A test rover carries two 12 V batteries, one on each side, as low as its frame allows. Design the carrier for one; it serves both sides.

The battery measures 197 × 165 × 170 mm, weighs 12.5 kg and has 12 mm poles on top. Datum is the top of the frame. Two frame tubes, 60 mm high, run across with 295 mm clear between them; the battery's long side lies along this gap. Each tube has two through-holes for M6 bolts, 30 mm below the datum and 120 mm apart. The poles must not rise above the datum, and nothing may hang lower than 200 mm below it. Across the gap's other direction there are 410 mm.

A strap over the battery ends in two feet with M6 holes, 239 mm apart along the gap. Rough ground gives jolts of 3 g. Rain must not collect. Four a year.

The battery has to hang between the tubes, so the tray is one folded sheet: a floor, two tall end walls that bolt flat against the tubes, and two low side rims. It is laser-cut from 2 mm 5052-H32, which folds without cracking at an inner radius of 2 mm.

The floor lies 185 mm below the datum, which leaves the poles 1 mm under it. The end walls are 175 mm high, and their holes sit 155 up.

At 3 g the battery presses with 368 N, which bends the 295 mm floor with 18 N m. A flat floor would see about 160 MPa, close to yield. The 28 mm rims bring that down to about 20. They also stand 169 mm apart inside and keep the battery from sliding sideways.

Two 6.6 mm holes in the floor take the strap. The corners stay open, so water runs out.

The part in build123d (millimetres):

```python
"""Battery tray.

z = 0 is the underside of its floor, 185 below the top of the frame; x runs along the gap.
FRAME_TOP, FRAME_MID and TRAY_Z are heights above the ground.
"""

from build123d import *

CLEAR = {3: 3.4, 4: 4.5, 5: 5.5, 6: 6.6, 8: 9, 10: 11, 16: 16.5, 20: 20.5, 22: 22.5, 27: 27.5}
EDGE_BREAK = 0.3  # on cut edges that a hand meets; small pieces are tumbled instead
TUBE_W = 40
TUBE_H = 60
FRAME_TOP = 490
FRAME_MID = FRAME_TOP - TUBE_H / 2
RACK_X = (0, 335)
PLATE = 2
BATTERY = (197, 165, 170)
TRAY_Z, TRAY_RIM, TRAY_BOLTS = 305, 28, 120
STRAP_FOOT = 30
UP = (Align.CENTER, Align.CENTER, Align.MIN)
DOWN = (Align.CENTER, Align.CENTER, Align.MAX)
FLIP = Rot(180, 0, 0)


def grid_of(size, x=0, y=0, z=0):
    """Places at the corners of a rectangle; at two only if it has no width."""
    return [Pos(x + a, y + b, z) for a in sorted({-size[0] / 2, size[0] / 2}) for b in sorted({-size[1] / 2, size[1] / 2})]


def drill(places, d, depth):
    """Holes that run down from each place."""
    with Locations(*places):
        Cylinder(d / 2, depth, align=DOWN, mode=Mode.SUBTRACT)


def break_edges(edges, t, size):
    """Chamfers those that run along an outline or a window of a sheet; round holes stay square, for screw heads and clinch nuts."""
    if size:
        chamfer([e for e in edges if not e.is_closed and abs(e.length - t) > 0.01], size)


def flange(width, height, t, lip=0, reach=0, radius=None, edge=0):
    """A wall bent up from the edge of a sheet that ends at x = 0; the inner radius is one thickness unless it is given.

    A lip turns outward at its top; above the bend it is wider by `reach` at each end.
    """
    inner = radius or t
    outer = inner + t
    with BuildPart() as wall:
        with BuildSketch(Plane.XZ):
            with Locations((0, outer)):
                Circle(outer)
                Circle(inner, mode=Mode.SUBTRACT)
                Rectangle(outer, outer, align=(Align.MIN, Align.MAX), mode=Mode.INTERSECT)
        extrude(amount=width / 2, both=True)
        with Locations((inner, 0, outer)):
            Box(t, width + 2 * reach, height - (2 if lip else 1) * outer, align=(Align.MIN, Align.CENTER, Align.MIN))
        sides = [e for face in wall.faces().filter_by(Axis.Y) for e in face.edges()]
        break_edges([*sides, *wall.edges().group_by(Axis.Z)[-1]], t, edge)
        if lip:
            with Locations(Pos(inner, 0, height - outer) * Rot(0, -90, 0) * FLIP):
                add(flange(width, lip + t, t, radius=radius))
    return wall.part


def edges_of(length, width, t):
    """Where the bends of a tray begin: rear, far, front and near edge."""
    return [Rot(0, 0, 90 * k) * Pos((width if k % 2 else length) / 2 - 2 * t, 0, 0) for k in range(4)]


TRAY_L, TRAY_W = RACK_X[1] - RACK_X[0] - TUBE_W, BATTERY[1] + 4 * PLATE
STRAP_HOLES = (BATTERY[0] + 2 * PLATE + STRAP_FOOT + 8, 0)
edge = EDGE_BREAK

t = PLATE
with BuildPart() as tray:
    Box(TRAY_L - 4 * t, TRAY_W - 4 * t, t, align=UP)
    for k, bend in enumerate(edges_of(TRAY_L, TRAY_W, t)):
        with Locations(bend):
            add(flange(TRAY_L - 4 * t, TRAY_RIM, t, edge=edge) if k % 2 else flange(TRAY_W - 4 * t, FRAME_TOP - TRAY_Z - 10, t, edge=edge))
    drill([Pos(TRAY_L / 2, 0, FRAME_MID - TRAY_Z) * Rot(0, 90, 0) * at for at in grid_of((0, TRAY_BOLTS))], CLEAR[6], TRAY_L)
    drill(grid_of(STRAP_HOLES, z=t), CLEAR[6], t)

result = tray.part
```
